Turning a knob moves a torch slide on a welding carriage, and this part does the moving. Two go in each carriage, so 600 a year.

Datum: the slide's middle, on the screw's axis, z toward the knob. The nut is a brass saddle, 30 mm long, tapped M8 by 1.25, travelling between end plates at z ±55. The lower plate has a 5 mm bearing hole, 4.5 deep. The upper one is 6 mm thick, with an 8 mm hole and, on the slide's side, a recess 13 across and 2.5 deep. The knob's hub sits on top at z 61; it has an 8 mm bore, 14 deep, and a 3 mm cross hole 4 mm up. The screw carries 40 N endways either way, must hold its setting unaided, and should have hardly any end play.

Holding the setting comes free with a standard thread. M8 by 1.25 climbs at about 3 degrees, and brass on steel sticks up to about 8, so 40 N can't turn it.

The screw is turned from C45 and blackened, 133 mm long. Its thread covers nearly the whole way between the plates, so the saddle can run from stop to stop.

End thrust is taken at the knob's end only. A 12 mm collar, 2.15 mm thick, turns in the upper plate's recess, and the knob sits on the plate's other side. Together they leave about 0.1 mm of end play. The lower end is a 4.9 mm journal that is free to float, so length errors don't bind the screw. Above the collar a 7.95 mm shank enters the knob, with a 3 mm cross hole for a pin.

The part in CadQuery (millimetres):

```python
"""Lead screw."""

import math
import cadquery as cq

CROSS_PIN_D = 3
SLIDE_L = 110
END_T = 6
LEAD_D = 8
LEAD_TIP_D = 5
LEAD_TIP_L = 4
LEAD_COLLAR_D = 12
LEAD_RECESS = 2.5
LEAD_PLAY = 0.3
KNOB_BORE = 14
KNOB_PIN_AT = 4
KNOB_Z = SLIDE_L / 2 + END_T + 0.05
LEAD_PIN_Z = KNOB_Z + KNOB_PIN_AT
CENTRE_D = 2.5


def tan(degrees):
    return math.tan(math.radians(degrees))


def centre_hole(z):
    """For the lathe's tailstock."""
    return turned((0, z), (CENTRE_D, z), (0, z + CENTRE_D / 2 / tan(30)))


def turned(*outline):
    """Revolves a half section of (diameter, z) corners about z."""
    return (
        cq.Workplane("XZ")
        .polyline([(d / 2, z) for d, z in outline])
        .close()
        .revolve(360, (0, 0, 0), (0, 1, 0))
    )


def make_lead_screw():
    """z as in its slide. Collar and knob hold it in the knob plate."""
    half, d, journal, tip = SLIDE_L / 2, LEAD_D, LEAD_D - 0.05, LEAD_TIP_D - 0.1
    ends, collar, end = half - LEAD_PLAY, half + LEAD_RECESS - 0.05, half + END_T + KNOB_BORE - 1
    screw = turned((0, -half - LEAD_TIP_L), (tip - 0.6, -half - LEAD_TIP_L), (tip, -half - LEAD_TIP_L + 0.3), (tip, -ends), (d - 1.6, -ends), (d, 0.8 - ends),
                   (d, half - 2.2), (6.3, half - 2.2), (6.3, half + LEAD_PLAY), (LEAD_COLLAR_D, half + LEAD_PLAY), (LEAD_COLLAR_D, collar), (journal, collar),
                   (journal, end - 0.5), (journal - 1, end), (0, end))
    cross_pin = (
        cq.Workplane("YZ", origin=(0, 0, LEAD_PIN_Z))
        .circle(CROSS_PIN_D / 2)
        .extrude(d / 2, both=True)
    )
    return screw.cut(centre_hole(-half - LEAD_TIP_L)).cut(cross_pin)


result = make_lead_screw()
```
